Each line terminal of an outdoor 100 A fuse clamps bare wires between a base and a jaw, and this is the base; two per fuse make 40,000 a year. It sits on a flat terminal strip 28 mm wide and 5.5 mm thick, with an M8 bolt through the strip's middle as datum.

Wires run along the strip, 8.5 mm to either side of the bolt: 4 to 6 mm thick on one side, 6 to 8 mm on the other. The jaw above is 26 mm wide and has matching grooves 1.5 mm deep. A tab on it, 8 mm wide, reaches 17 mm from the bolt on the thin-wire side. The base must not turn on the strip, nor the jaw on the base, while the nut is tightened. Sometimes an M8 lug takes the jaw's place.

Hot-forged brass conducts well, takes tin plating and gives the raised edges without machining; only the 9 mm bolt hole is drilled. The block is 23 x 35 mm with a floor 7 mm thick. Its grooves have radii of 3 and 4 mm and are 0.5 and 1.5 mm deep. With the jaw's grooves that makes 2 and 3 mm, so a 4 mm wire needs the faces 2 mm apart where it lies, and an 8 mm wire 5 mm. With these two together the jaw slopes, and the tip of its tab, which is level with its underside, stays 0.5 mm above the floor of the notch. Were the thin-wire groove 1.5 mm deep too, the tip would land on that floor and the 4 mm wire would stay 0.7 mm loose.

A fence on the thick-wire side rises 5 mm above the floor. Two horns on the other side, as high as the fence, leave a notch nearly 10 mm wide for the jaw's tab. With a 6 mm and an 8 mm wire the tab's tip lies 3.5 mm above the floor: horns of 4 mm would catch it by only 0.5 mm, and these catch it by 1.5 mm. With two 6 mm wires the tip lies at 4.5 mm, but there the fence overlaps the jaw's edge by 2.3 mm. Together they keep the jaw square, and a lug fits between them. Underneath, a lip 4 mm deep hangs over the strip's edge with 0.3 mm of play and stops the base from turning. All upright faces have 3 degrees of draft for the die.

The part in OpenSCAD (millimetres):

```openscad
// Clamp base.

$fn = 96;

BRACKET_T = 4;
BOLT_HOLE = 9;
CLAMP_L = 23;
CLAMP_W = 35;
BASE_T = 7;
FENCE_T = 4.5;
FENCE_H = 12;
FORGE_DRAFT = 3;
NOTCH_W = 9;
GROOVE_Y = 8.5;
GROOVES = [[3, 0.5], [4, 1.5]];  // radius and depth, for conductors of 4 to 6 and of 6 to 8; the shallow one keeps the jaw's tab off the floor
CORNER_R = 1.5;
LIP_W = 3.2;
LIP_R = 1.2;
TOP_FILLET = 0.8;
eps = 0.01;

hole = true;

side = (CLAMP_W - FENCE_T) / 2;
horn = (CLAMP_L - NOTCH_W) / 2;

// Hull of a post at each corner of an l by w rectangle with corner radius r.
module corner_hull(l, w, r) {
    hull()
        for (x = [-1, 1], y = [-1, 1])
            translate([x * (l / 2 - r), y * (w / 2 - r), 0])
                children();
}

// Rounded block that narrows upwards by the forging draft.
module drafted_block(l, w, h, r) {
    corner_hull(l, w, r)
        cylinder(h = h, r1 = r, r2 = r - h * tan(FORGE_DRAFT));
}

// The same with its top edge filleted by f.
module filleted_block(l, w, h, r, f) {
    arc_x = r - (h - f) * tan(FORGE_DRAFT) - f / cos(FORGE_DRAFT);
    steps = 24;
    corner_hull(l, w, r)
        rotate_extrude()
            polygon(concat(
                [[0, 0], [r, 0]],
                [for (i = [0 : steps])
                    let (a = FORGE_DRAFT + (90 - FORGE_DRAFT) * i / steps)
                    [arc_x + f * cos(a), h - f + f * sin(a)]],
                [[0, h]]
            ));
}

// A cylinder along X through (y, z).
module cross_bar(y, z, d, length) {
    translate([0, y, z])
        rotate([0, 90, 0])
            cylinder(h = length, d = d, center = true);
}

// In the face at z, which looks up.
module conductor_grooves(z) {
    for (i = [0, 1]) {
        r = GROOVES[i][0];
        depth = GROOVES[i][1];
        cross_bar((2 * i - 1) * GROOVE_Y, z + r - depth, 2 * r, 2 * CLAMP_L);
    }
}

difference() {
    union() {
        drafted_block(CLAMP_L, CLAMP_W, BASE_T, CORNER_R);

        // a fence on the far side, and two horns beside the jaw's tab
        translate([0, side, 0])
            filleted_block(CLAMP_L, FENCE_T, FENCE_H, CORNER_R, TOP_FILLET);
        for (x = [-1, 1])
            translate([x * (CLAMP_L - horn) / 2, -side, 0])
                filleted_block(horn, FENCE_T, FENCE_H, CORNER_R, TOP_FILLET);

        // a lip along the bracket's far edge keeps the base from turning
        translate([0, (CLAMP_W - LIP_W) / 2, 0])
            mirror([0, 0, 1])
                drafted_block(CLAMP_L - 4, LIP_W, BRACKET_T, LIP_R);
    }

    conductor_grooves(BASE_T);

    if (hole)
        translate([0, 0, -eps])
            cylinder(h = BASE_T + 2 * eps, d = BOLT_HOLE);
}
```
